- Job: close the gap behind a rotary mower's blade, so that stones and clippings are not thrown out to the rear, yet give way over bumps.
- Datum: a line of holes for M6 bolts in the deck's upright rear lip, at x = ±47, ±94, ±141, ±188 and ±235.
- Lip: 504 mm wide, flat from 12 mm above the line to 12 mm below it.
- A steel strip 24 mm high, centred on the line, clamps the piece to the lip's outside.
- Blade: its cutting plane is 48 mm below the line. At the lowest setting the ground is about 70 mm below the line.
- Environment: wet grass, grit, sun and frost.
- 400 a year.

It has to stop a stone and still fold over a hump, so I use natural rubber sheet, 4 mm thick. The flap is 500 mm wide, 2 mm short of the lip at each end.

Its height follows from two planes. The lower edge hangs 56 mm below the bolts. That is 8 mm below the blade's plane, so it screens what flies off level with the blade, and about 14 mm clear of the ground at the lowest cut. The upper edge lies 12 mm above the bolts, level with the top of the clamping strip. The whole flap is 68 mm high.

The lower edge is straight. Ten holes of 6.6 mm match those in the lip.

A steel-rule die cuts outline and holes in one stroke. Such a die is cheap enough for 400 a year, and the rubber needs no finish.

CAD program (build123d, mm):

```python
"""Rear flap."""

from build123d import *

CLEAR = {3: 3.4, 4: 4.5, 5: 5.5, 6: 6.6, 8: 9, 10: 11, 12: 13}  # clearance holes
STRIP_H = 24
STRIP_HOLES = 10
STRIP_PITCH = 47
STRIP_X = [k * STRIP_PITCH for k in range(-STRIP_HOLES // 2, STRIP_HOLES // 2 + 1) if k]
FLAP_T, FLAP_HALF, FLAP_H, FLAP_TEETH, FLAP_TOOTH = 4, 250, 76, 14, 13  # the last three shape a serrated flap; this one is straight
REAR_FLAP_H = 68  # hangs below the blade


def outline(*corners):
    """A polygon; a corner (x, y, r) is rounded."""
    area = sum(a[0] * b[1] - a[1] * b[0] for a, b in zip(corners, corners[1:] + corners[:1]))
    with BuildSketch() as sketch:
        Polygon(*[c[:2] for c in (corners if area > 0 else corners[::-1])], align=None)
        for corner in corners:
            if len(corner) > 2:
                fillet(sketch.vertices().sort_by_distance((*corner[:2], 0))[0], corner[2])
    return sketch.sketch


def holes(plane, points, d):
    """Circles on a plane, to be cut through."""
    with BuildSketch(plane) as sketch:
        with Locations(*points):
            Circle(d / 2)
    return sketch.sketch


def flap_edge(serrated):
    """Corners of a flap, from its line of bolts."""
    top, low = STRIP_H / 2, STRIP_H / 2 - (FLAP_H if serrated else REAR_FLAP_H)
    steps = 2 * FLAP_TEETH if serrated else 1
    return [(FLAP_HALF, top), (-FLAP_HALF, top), *[(FLAP_HALF * (2 * k / steps - 1), low + FLAP_TOOTH * (serrated and k % 2 == 0)) for k in range(steps + 1)]]


serrated = False

with BuildPart() as sheet:
    extrude(outline(*flap_edge(serrated)), FLAP_T)
    extrude(holes(Plane.XY, [(x, 0) for x in STRIP_X], CLEAR[6]), FLAP_T, mode=Mode.SUBTRACT)

result = sheet.part
```
